The last shaft in a robot wrist's drive takes torque from a mitre gear and turns the torch's spindle. Positions in mm along the shaft from the mitre gears' common apex.
- Mitre gear: bore 10, hub ending at 21, held by a 3 mm cross pin at 17.5.
- Two ball bearings 10 × 22 × 6, at 21 to 27 and 38.5 to 44.5, with a spacer between. All slide on from the mitre gear's end.
- Spindle gear: 70 teeth, module 1, profile shift −0.3, face from 53 to 63; centre distance 41.9; ratio 5:1.
- Beyond 45 the shaft runs in a bore of 17.5.
- Torque 2.4 N m rated, 4.4 N m at peak, reversing, up to 225 rpm, in grease.
- Number a year: 400.

A ratio of 5:1 means 14 teeth, too few for a loose pinion on a 10 mm shaft to keep much metal under its teeth. So shaft and pinion are one piece.

A shift of +0.3 matches the spindle gear's −0.3 and avoids undercut, which 14 plain teeth would have. The tips measure 16.6 and clear the bore. The teeth run from 52 to 64, 1 mm past the mating face at each end.

At peak the teeth push with 4.4 / 0.007 = 630 N. Overhung from the bearing, that bends the 10 mm journal by about 11 N m, or 113 MPa. 42CrMo4 bears this easily, and its teeth can be induction-hardened.

A 12 mm collar stops the front bearing on its inner ring alone. It is just under the tooth roots, so the hob runs out over it. The journal is ground for a light press fit, and the pin's hole is reamed.

The model, in CadQuery:

```python
"""Pinion shaft."""

from math import acos, cos, degrees, pi, radians, sin, tan
import cadquery as cq


def polar(r, angle):
    return r * cos(radians(angle)), r * sin(radians(angle))


LEAD_IN = 0.5
BACKLASH = 0.04
SEAT_PRESS = 0.01
PIN_PRESS = 0.02
J6_PINION = (1, 14, 0.3, 52, 64)  # module, teeth, shift, start, end
MITRE_PIN_Z = 17.5
MITRE_PIN = (3, 18)
SLEEVE_END = 44.5
COLLAR_D = 12
PINION_SHAFT_X = 10

module, teeth, shift, start, end = J6_PINION
tip_d = module * (teeth + 2 + 2 * shift)


def gear_face(blank):
    """Involute teeth of 20 degrees; they reach just past the turned blank."""
    angle = radians(20)
    pitch = module * teeth / 2
    base, root, tip = pitch * cos(angle), pitch + module * (shift - 1.25), tip_d / 2 + 0.05
    half = (pi / 2 + 2 * shift * tan(angle) - BACKLASH) / teeth + tan(angle) - angle
    foot, middle, top = [
        (r, degrees(half - tan(acos(base / r)) + acos(base / r)))
        for r in (base, (base + tip) / 2, tip)
    ]
    pace = 360 / teeth
    outline = blank.moveTo(*polar(root, -foot[1]))
    for k in range(teeth):
        a = pace * k
        outline = (
            outline.lineTo(*polar(foot[0], a - foot[1]))
            .threePointArc(polar(middle[0], a - middle[1]), polar(top[0], a - top[1]))
            .lineTo(*polar(top[0], a + top[1]))
            .threePointArc(polar(middle[0], a + middle[1]), polar(foot[0], a + foot[1]))
            .lineTo(*polar(root, a + foot[1]))
        )
        if k < teeth - 1:
            outline = outline.lineTo(*polar(root, a + pace - foot[1]))
    return outline.close()


JOURNAL = 10
RING_SEAT = JOURNAL + SEAT_PRESS / 2

piece = (
    cq.Workplane("XZ")
    .polyline([
        (0, PINION_SHAFT_X),
        (RING_SEAT / 2 - LEAD_IN, PINION_SHAFT_X),
        (RING_SEAT / 2, PINION_SHAFT_X + LEAD_IN),
        (RING_SEAT / 2, SLEEVE_END),
        (COLLAR_D / 2, SLEEVE_END),
        (COLLAR_D / 2, start),
        (tip_d / 2, start),
        (tip_d / 2, end - LEAD_IN),
        (tip_d / 2 - LEAD_IN, end),
        (0, end),
    ])
    .close()
    .revolve(360, (0, 0, 0), (0, 1, 0))
)

tooth_gaps = gear_face(
    cq.Workplane("XY", origin=(0, 0, start)).circle(tip_d / 2 + 2)
).extrude(end - start)

pin_hole = (
    cq.Workplane("YZ", origin=(0, 0, MITRE_PIN_Z))
    .circle((MITRE_PIN[0] - PIN_PRESS) / 2)
    .extrude(JOURNAL / 2 + 1, both=True)
)

result = piece.cut(tooth_gaps).cut(pin_hole)
```
